Rotation on this table is read from a dial on the handwheel shaft. The part wanted here is the fixed scale beside that dial, which splits its divisions.

- Dial: 168 mm across, with 180 lines 2° apart, each worth one minute of table rotation. The new scale must resolve 10 seconds.
- It mounts on the flat end of a carrier ring 160 mm across, whose centre lies 5 mm off the shaft's axis. The scale must be centred on the shaft.
- The carrier's end has three M6 threads, 15 mm deep, evenly spaced on a 120 mm circle round the shaft's axis, one of them at the top.
- The dial's face is 30 mm from the carrier's face and turns; the two scales should nearly touch.
- A bearing and nut on the shaft, 60 mm across, stand 27 mm out from the carrier.
- The user reads it on the side away from the platter, 75° to 97° round from the top.
- A pedestal stands 97 mm from the shaft's axis.
- Coolant and chips; no load. Yearly need: 30.

Ten seconds is a sixth of a dial division, so the vernier needs six steps. Seven lines span 11 dial divisions, or 22°, which puts them 3.67° apart. Each gap is then a sixth of a division short of two full ones, and the line that meets a dial line gives the tens of seconds. Spacing them over 11 divisions instead of 5 keeps the lines 5.4 mm apart and easy to tell from each other.

The ring is turned from C45, 29.5 mm long, which leaves 0.5 mm to the dial. The drum has the dial's 168 mm diameter, so both sets of lines lie at one level. The lines are 0.2 mm wide and 4.5 mm long and start at the end face, right against the dial's own.

A 90 mm bore clears the bearing and nut by 15 mm all round. Three M6 screws hold the ring to the carrier. Their heads are sunk 11.5 mm, well clear of the turning dial. Nothing else locates the ring on the carrier's flat end, and the play in the 6.6 mm holes would let it sit 0.3 mm off centre, which puts up to 2 seconds into a reading. So it is clocked from the shaft before the screws are tightened and the dial goes on, until the clock swings by no more than 0.1 mm. The clock runs in the bore, as the pedestal leaves only 13 mm outside the drum, and bore and drum are turned in one setting. For 30 rings a year this is less work than a register, which would have to be turned into the carrier 5 mm off its centre.

The part in OpenSCAD (millimetres):

```openscad
// Vernier ring, on the shaft's axis. The carrier's face is at z = 316 and the dial's at 346;
// x points to the top, y away from the platter.

$fn = 96;
eps = 0.01;

CLEAR_6 = [6.6, 11];  // hole and counterbore for a cap screw
LINE_W = 0.2;         // width and length of the engraved lines on the drum
LINE_L = 4.5;
VERNIER_X = 316;
DIAL_X = 346;
DIAL_D = 168;
BAND = 330;           // where the plain drum meets the thicker half, whose knurl isn't modelled
SINK = 11.5;          // depth of the screws' heads
TOP = DIAL_X - 0.5;

DIAL_VERNIER = [for (k = [0:6]) 75 + k * 11 / 3];  // ten seconds a line

// diameter, station, chamfer; bore and drum are turned in one setting, as the ring is clocked by its bore
VERNIER_RING = [
    [90, VERNIER_X, 0.5],
    [DIAL_D + 2, VERNIER_X, 0.5],
    [DIAL_D + 2, BAND, 0.5],
    [DIAL_D, BAND, 0],
    [DIAL_D, TOP, 0],
    [90, TOP, 0.5]
];

// A half section as [radius, station] points, with its chamfers.
function corners(outline) =
    let (plain = [for (p = outline) [p[0] / 2, p[1]]], n = len(plain))
    [for (k = [0:n - 1])
        let (p = plain[k], size = outline[k][2])
        each size > 0
            ? [for (q = [plain[(k + n - 1) % n], plain[(k + 1) % n]])
                p + (q - p) * size / norm(q - p)]
            : [p]];

// A counterbored through hole, down from z = 0.
module hole(size, depth, sink) {
    translate([0, 0, -depth - 1])
        cylinder(d = size[0], h = depth + 2);
    translate([0, 0, -sink])
        cylinder(d = size[1], h = sink + 1);
}

// Lines along a drum, from its end face.
module ticks(d, station, length, angles) {
    for (a = angles)
        rotate([0, 0, a])
            translate([d / 2, 0, station - length])
                cylinder(d = LINE_W, h = length + eps, $fn = 32);
}

difference() {
    rotate_extrude($fn = 360)
        polygon(corners(VERNIER_RING));

    for (k = [0:2])
        rotate([0, 0, 120 * k])
            translate([120 / 2, 0, TOP])
                hole(CLEAR_6, TOP - VERNIER_X, SINK);

    ticks(DIAL_D, TOP, LINE_L, DIAL_VERNIER);
}
```
